We need the rear bearing and end cover of a toy motor's output. Measure along the shaft from the outer face of the case's rear wall, outward positive. That ABS wall is 1.3 mm thick, with a bore of 9.4 mm; it is split through the axis and closes round this piece, which must stop the shaft from moving out. The case is round there, with a radius of 11.9 mm, but on one side its shoulder stands 12.4 mm from the axis and reaches out to +3.7 mm.

The nylon spindle has a shoulder at -2.5 mm. From it an end 3.4 mm long reaches outward, 7.0 mm round with two flats 6.5 mm apart, and this piece must turn with it. A cross axle, 4.7 mm over 1.81 mm arms set at 45° to the flats, slides through freely and ends at +4.9 mm; stay inside that. The bearing carries 16 N at a stall, at up to 125 rpm, without grease. 10,000 a year.

Acetal runs dry against ABS, and the load is small: 16/(9.2 × 1.3) = 1.3 MPa on the wall's edge.

A neck of 9.2 mm turns in the 9.4 mm bore. Behind the wall a flange of 10.4 mm, 1 mm thick, keeps the piece in once the case closes. It has 0.2 mm of room inside, and the outer plate 0.3 mm outside, so nothing binds.

The socket is 6.94 mm round with flats 6.44 mm apart, a press of 0.06 mm on the spindle. It is 3.8 mm deep for an end of 3.4 mm, so the shoulder seats first. The neck still has 1.1 mm of wall round it.

The plate is 23.8 mm across, like the case, and 3.4 mm thick, so it ends at 3.7 mm. Its cross opening, 5.0 mm over 2.1 mm arms, lets the axle pass without touching.

For injection moulding, two jaws form the neck between plate and flange. The gate is on the plate's rim, where they meet. The rim turns 12.4 - 11.9 = 0.5 mm from the case's shoulder, and the bore's play takes 0.1 mm of that, so trim the gate's stub to 0.2 mm at most.

CAD program (CadQuery, mm):

```python
"""Output cap. The spindle's rear bearing; an axle passes through it.

z = 0 is the plate's inner face, 0.3 mm outside the outer face of the case's rear wall; +Z points outward.
"""

import cadquery as cq

CROSS_SPAN = 4.8
CROSS_ARM = 1.8
CORE_DRAFT = 1
CASE_R, CASE_WALL, CAP_T = 11.9, 1.3, 3.4
CASE_W = 30.4
NOSE_REAR = 11.5  # along the shaft, from the middle of the case's width to the outer face of its rear wall
SPINDLE_D = 7.2
SPINDLE_FLATS = 6.5
SPINDLE_END_L = 3.4
JOURNAL_D, JOURNAL_PLAY, RETAINER_D, RETAINER_T = 9.2, 0.2, 10.4, 1  # the neck runs in the case's wall, the flange behind it

REAR_SHOULDER = NOSE_REAR - CASE_WALL - JOURNAL_PLAY - RETAINER_T  # of the spindle
CAP_NECK = CASE_W / 2 - CAP_T - REAR_SHOULDER - RETAINER_T


def cross(span, arm, height):
    return (
        cq.Workplane("XY")
        .rect(span, arm)
        .extrude(height)
        .union(cq.Workplane("XY").rect(arm, span).extrude(height))
    )


def spindle_end(height, grow=0):
    """The spindle's end, whose two flats drive the cap; they lie between the arms of the cross."""
    flats = (
        cq.Workplane("XY")
        .rect(SPINDLE_D + 1, SPINDLE_FLATS + grow)
        .extrude(height)
        .rotate((0, 0, 0), (0, 0, 1), 45)
    )
    return cq.Workplane("XY").circle((SPINDLE_D - 0.2 + grow) / 2).extrude(height).intersect(flats)


thickness = CAP_T
neck = CAP_NECK

hub = neck + RETAINER_T
plate = (
    cq.Workplane("XY")
    .circle(CASE_R)
    .extrude(thickness, taper=CORE_DRAFT)
    .faces(">Z")
    .edges()
    .fillet(0.6)
)
journal = cq.Workplane("XY").circle(JOURNAL_D / 2).extrude(-hub)
retainer = cq.Workplane("XY").workplane(offset=-hub).circle(RETAINER_D / 2).extrude(RETAINER_T)

result = (
    plate.union(journal)
    .union(retainer)
    .cut(spindle_end(SPINDLE_END_L + 0.4, -0.06).translate((0, 0, -hub)))
    .cut(cross(CROSS_SPAN + 0.2, CROSS_ARM + 0.3, thickness))
)
```
